A robot joint is hollow, and its cables pass through a tube that turns with the slow output while the rotor spins round it at 3000 rpm. The tube also brings the output's angle back to a sensor at the rear.

Requirements, measured back from the rear seat of the output ring:
- Output ring: 11.96 mm bore, at least 16 mm deep, in front of the datum. The tube must be held in it without screws.
- Rotor: 15 mm bore. Its grease seal, 14 × 20 × 3, runs on the tube from 12 to 15.
- Tail bearing in the rotor, 12 × 18 × 4, from 109.2 to 113.2; it must be free to slide on assembly.
- Encoder ring, 11.96 bore and 2.2 wide, with its rear face at 115.9. The board stands at 117.2.
- Inside: two 2.2 mm cores and a 3 mm cable, which twist a turn each way, and a 9.94 mm nylon bush, glued into the tail.
- 400 a year.

The cables and their bush want a 10 mm bore, and the seal runs on 14 mm, so most of the tube has a 2 mm wall. That leaves 0.5 mm to the rotor's bore all round.

Both ends are turned down to 11.99. The front end is 12 mm long and goes into the output ring with 0.03 mm of interference, up to a shoulder that sets its depth. At the tail the same diameter slides in the 12 mm bearing and presses into the encoder ring. The cone down to the tail ends 1 mm short of the bearing, so the tube is located at the front only and never loads the bearing endwise.

The ends are just 1 mm thick and are pressed, and the seal rubs at π × 0.014 × 50 = 2.2 m/s. Steel suits both: 42CrMo4 precision tube, turned at the ends and polished where the seal runs. In all it is 127.9 mm long.

Two edges are shaped for what passes them. On assembly the rotor's seal climbs from the tail to the full 14 mm. A shoulder with a 0.3 mm chamfer would meet it at 13.4 mm, only 0.6 mm under its size where a lip wants about 2, and could catch and tear it. So a cone 3 mm long, polished like the seal's track, leads it up from 11.99 mm. The bore's front mouth has no bush, and the cables twist past it: a 0.3 mm chamfer takes off the sharp edge that would chafe them.

CAD program (FreeCAD, mm):

```python
"""Shoulder wire tube."""

import FreeCAD as App
import Part
from FreeCAD import Vector

race_fit = 0.01
cup_pilot = 1.5
brake_gap = 0.2  # set with a feeler before the disc's set screw is tightened
spring_h = 1.2
board_gap = 6
cone_l = 3  # it leads the rotor's seal from the tail up to the tube's full size
track_gap = 1.3  # from the output's encoder ring to the board


def cartridge(j):
    """Adds to a joint's sizes the heights that follow from them: z = 0 is the split, the motor lies below."""
    j.race_back = j.race_z - j.race[2]
    j.flex_z = j.race_back - j.flange + cup_pilot
    j.spline_z = j.flex_z - j.cup
    j.spline_back = j.spline_z - j.spline[2]
    j.seal_z = j.spline_back - 1
    j.spring_z = j.seal_z - j.rotor_seal[2] - 1
    j.wall_back = j.spring_z - spring_h - j.ball[2]
    j.stator_z = j.wall_back - 1
    j.stack_z = j.stator_z - j.head
    j.stator_back = j.stack_z - j.stack - j.head
    j.disc_z = j.stator_back - 1
    j.magnet_z = j.disc_z - j.disc - brake_gap
    j.bell_z = j.magnet_z - j.magnet
    j.case_back = j.bell_z - 2
    j.bell_back = j.case_back - j.bell
    j.tail_z = j.bell_back - 2
    j.board_z = j.bell_back - board_gap
    j.tube_end = j.board_z + track_gap
    return j


class Shoulder:
    """The joint's sizes that place the tube. Bearings, seals and spline: bore, outside, width."""
    race_z, race, flange = -7, (45, 70, 10), 3.5
    cup, spline = 24, (62.8, 85, 10)
    rotor_seal, ball = (25, 32, 4), (25, 37, 7)
    tube, tube_ball = (10, 14), (12, 18, 4)
    stack, head, disc, magnet, bell = 30, 6, 4, 8.8, 4


SHOULDER_JOINT = cartridge(Shoulder)


def outline(profile):
    """Radius and z of the corners of a turned section, from rows of diameter, z and, if it has one, the corner's chamfer."""
    corners, points = [Vector(p[0] / 2, 0, p[1]) for p in profile], []
    for k, (row, p) in enumerate(zip(profile, corners)):
        sides = (corners[k - 1], corners[(k + 1) % len(corners)])
        points += [p + (q - p).normalize() * row[2] for q in sides] if len(row) > 2 else [p]
    return points


def section(profile):
    points = outline(profile)
    return Part.Face(Part.makePolygon(points + points[:1]))


def wire_tube_profile(j):
    """Pressed into the output ring as far as its shoulder; its tail runs in a bearing in the rotor shaft, and carries the output's encoder ring.
    The brief's datum, the output ring's rear seat, is flex_z, here z = -19; back is toward -Z."""
    (bore, d), end, top, cone = j.tube, j.tube_ball[0] - race_fit, j.flex_z + j.tube_ball[0], j.tail_z + j.tube_ball[2] + 1
    return [(bore, top, 0.3), (end, top, 0.3), (end, j.flex_z), (d, j.flex_z), (d, cone + cone_l), (end, cone), (end, j.tube_end, 0.2), (bore, j.tube_end)]


j = SHOULDER_JOINT
profile = wire_tube_profile(j)

result = section(profile).revolve(Vector(0, 0, 0), Vector(0, 0, 1), 360)
Part.show(result)
```
